Close the open side of the last terminal slice in each of a transformer's two rows for good, so no finger reaches metal at up to 525 V, 0.3 mm inside the opening. From the slice's back and lowest corner, its PA6 V0 outline (front corners chamfered 0.4 mm) has corners at (0, 2.5), (22, 0), (22, 25.8), (19.7, 25.8), (10.5, 33.5) and (0, 33.5) mm; two dovetail grooves, open at the top, 1.25 mm wide at the mouth and 0.83 mm deep, are centred 11.1 and 20.1 mm out with floors 29.9 and 23.6 mm up, and the skirt's front wall has its inner face 20.9 mm out, free to 11.9 mm up, 1.6 mm from a solder fork. The back wall's inner face, 1.1 mm out, is free from 2.4 to 5.2 and from 26.9 to 30.7 mm up, with 1.8 mm of room in front of it. The piece goes on sideways after soldering, sees only handling loads, in 50 °C air and once in a varnish oven, and may not project at the back, where a rail touches; make 20,000 a year.

The opening needs a thin insulating cover that stays on, so this is a flat 0.8 mm plate with the slice's own outline. It is moulded in PA6 V0, the slice's material, so that the two can be welded ultrasonically.

Two keys locate it in the grooves. They are straight, 1.1 mm wide, because a dovetail head could not enter sideways through the 1.25 mm mouth. At 0.7 mm long they stop 0.13 mm short of the groove's bottom, which lets the plate seat on the slice's face.

The front weld runs along a rib 9.7 mm long, 0.8 mm thick and 0.7 mm high. Its outer side stands 21.1 mm out, which is 0.2 mm into the skirt's front wall, and forms a shear joint there: a rib that ends at the wall's face, 20.9 mm out, only touches it, so there is nothing to melt and the plate isn't held. The rib's tip is chamfered 0.3 mm so that it enters. Its inner side stays about 1 mm from the solder fork. Away from the keys and ribs the inner face is flat, since metal stands only 0.3 mm behind it.

This weld alone doesn't keep the back shut, and the straight keys hold nothing: a pull of 5 N at the back edge, 20 mm from the rib, then bends a 20 mm wide strip of the plate (3000 MPa, 0.85 mm⁴) open by 5 × 20³ / (3 × 3000 × 0.85) = 5 mm, beside live metal. So two more weld ribs of the same height, with the same 0.2 mm overlap and chamfer, stand against the back wall, from 0.9 to 1.9 mm out, one 2.8 to 5.0 mm up and one 27.2 to 30.4 mm up. Between them 22 mm of the back edge stays free. The same pull at its middle bends a 10 mm wide strip (0.43 mm⁴), taken as merely resting on the two welds, by 5 × 22³ / (48 × 3000 × 0.43) = 0.9 mm, too little to let a finger in.

Keys and ribs all stand on one face, so the mould needs no slides.

The model, in CadQuery:

```python
"""End plate. Shuts the last slice of a block, placed as on that slice; keys locate it in the dovetails' grooves and the skirt."""

from math import radians, tan
import cadquery as cq

FIT = 0.2
TERM_W = 7.4
TERM_D = 22
TERM_H = 33.5
TERM_WALL = 1.1
TERM_EDGE = 0.4
HEEL_Z = 2.5
LEDGE_Z = 25.8
CROWN_D = 10.5
SLANT = 40
MOUTH_Z = 13
DOVETAILS = [(11.1, 30), (20.1, 23.7)]  # y and z of their lower ends
DOVETAIL_NECK = 1.1
DOVETAIL_D = 0.9
DOVETAIL_H = 2
PLATE_T = 0.8
WELD_LAP = 0.2  # the weld ribs' overlap with the slice's walls
WELD_LEAD = 0.3
BACK_RIB_T = 1
BACK_RIB_Y = TERM_WALL - WELD_LAP + BACK_RIB_T / 2
LOW_RIB_Z, LOW_RIB_L = 2.8, 2.2  # lower end and length
HIGH_RIB_Z, HIGH_RIB_L = 27.2, 3.2

slant_end = CROWN_D + (TERM_H - LEDGE_Z) / tan(radians(SLANT))

plate = (
    cq.Workplane("YZ", origin=(TERM_W / 2, 0, 0))
    .polyline([(0, HEEL_Z), (TERM_D, 0), (TERM_D, LEDGE_Z), (slant_end, LEDGE_Z), (CROWN_D, TERM_H), (0, TERM_H)])
    .close()
    .extrude(PLATE_T)
    .edges("|X and >Y")
    .chamfer(TERM_EDGE)
)

keys = (
    cq.Workplane("YZ", origin=(TERM_W / 2, 0, 0))
    .pushPoints(DOVETAILS)
    .rect(DOVETAIL_NECK, DOVETAIL_H, centered=(True, False))
    .pushPoints([(TERM_D - TERM_WALL + WELD_LAP - PLATE_T / 2, TERM_WALL)])  # shear joint of the front weld
    .rect(PLATE_T, MOUTH_Z - 3 * TERM_WALL, centered=(True, False))
    .pushPoints([(BACK_RIB_Y, LOW_RIB_Z)])  # shear joints of the back welds
    .rect(BACK_RIB_T, LOW_RIB_L, centered=(True, False))
    .pushPoints([(BACK_RIB_Y, HIGH_RIB_Z)])
    .rect(BACK_RIB_T, HIGH_RIB_L, centered=(True, False))
    .extrude(FIT - DOVETAIL_D)
)

# The weld ribs' tips are chamfered on their outer sides, to enter between the slice's walls
result = plate.union(keys).faces("<X").edges("<Y or >Y").chamfer(WELD_LEAD)
```
